- A ring that keeps granule dust from reaching the teeth of a rotary gate in a fertiliser spreader. One goes in each face of the gate.
- Datum: the gate's axis and face. The groove runs from radius 63.1 to 65.5 mm and is 1 mm deep.
- The gate turns 60° back and forth between two flat plates, with 0.25 mm of gap on each side.
- A small servo drives it, so drag must stay low.
- It should stay in its groove during assembly, upside down too.
- No lubricant: it would hold the dust.
- 6,000 a year.

The ring has to fill a 0.25 mm gap lightly, run dry and put up with grit. Felt does that: its fibres give way and hold dust, where a rubber lip would grip the plate and load the servo.

It is 1.5 mm thick. In a 1 mm groove it stands 0.5 mm proud, and the plate presses it back to 0.25. That keeps contact if the gate shifts to one side: at zero gap the felt is squeezed flush, and at 0.5 mm it still just touches.

Both edges are drawn 0.2 mm oversize, for a press fit in the groove. That makes the ring 2.8 mm wide for a 2.4 mm groove. A steel-rule die cuts felt only to about ±0.25 mm, and at its narrowest, 2.55 mm, the ring still grips. With only 0.03 mm at each edge it would be 2.46 mm wide, and many rings would lie loose and could drop out upside down. How well die-cut felt holds there is to be tested.

A flat ring this thin is cut from sheet on a steel-rule die in one stroke. Drag and wear with real fertiliser are to be tested.

The part in FreeCAD (millimetres):

```python
"""Gate wiper, on the gate's axis. z = 0 is the groove's floor, 1 mm below the gate's face; z points out of the groove."""

import FreeCAD as App
import Part
from FreeCAD import Vector

PRESS = 0.2  # at each edge: the ring grips even when the die cuts it 0.25 narrow
WIPER_R = (63.1, 65.5)
WIPER_T = 1.5

outer = Part.makeCylinder(WIPER_R[1] + PRESS, WIPER_T)
inner = Part.makeCylinder(WIPER_R[0] - PRESS, WIPER_T + 2, Vector(0, 0, -1))
wiper = outer.cut(inner)

result = wiper
Part.show(result)
```
